- Backs a 2 mm sheet-steel rail from below where a 60 × 40 mm tubular upright stands on it, and spreads the pull of the upright's screws.
- Datum: the upright's axis, x along its 60 mm side.
- In the upright's foot is a 5 mm plate with M5 threads at x ±22, y ±9. Screws come up from below. One part serves the two screws at +22, another the two at −22.
- A cable opening in the rail, x −16 to +8 and y −12.5 to +13.5, must stay free.
- At the back the rail is folded down: the flange's inner face is at y +18, and the bend, of 2 mm inside radius, begins at y +16.
- Worst load: a 30 N tug, 367 mm above the rail, toward front or back.
- 480 a year; indoors, inside a housing.

The tug gives 30 × 0.367 = 11 N·m. Taken only by the two rows of screws, 18 mm apart, that is 610 N a row or about 305 N a screw. An M5 bears this easily, but its head would press it into a small ring of 2 mm sheet. A stiff bar under each pair spreads it.

The bar is 32 × 12 mm and 5 thick, sawn from flat stock, with two 5.5 mm holes 18 mm apart, drilled in a jig. At x 22 its 12 mm width spans 16 to 28 mm from the axis. At x −22 it therefore stops level with the edge of the cable opening, and on both sides it stays under the upright's outline, which ends at 30. Its 32 mm length ends at y 16, where the rail's bend begins, so it lies flat and can't be longer.

Tumbling takes off the saw's burrs, and zinc plating is enough inside the housing.

The model, in FreeCAD:

```python
"""Clamp bar, drawn about its own middle, which is fitted at x 22 or -22 from the upright's axis. z = 0 is the face against the rail, and z points down."""

import FreeCAD as App
import Part
from FreeCAD import Vector

CLEAR = {3: 3.4, 4: 4.5, 5: 5.5, 6: 6.6}
FOOT_PLATE_T = 5
FOOT_SCREW_Y = 9
CLAMP_BAR = (12, 32)

BAR_HOLES = [Vector(0, s * FOOT_SCREW_Y, 0) for s in (-1, 1)]

length, width = CLAMP_BAR
bar = Part.makeBox(length, width, FOOT_PLATE_T, Vector(-length / 2, -width / 2, 0))
for place in BAR_HOLES:
    bar = bar.cut(Part.makeCylinder(CLEAR[5] / 2, FOOT_PLATE_T, place))

result = bar
Part.show(result)
```
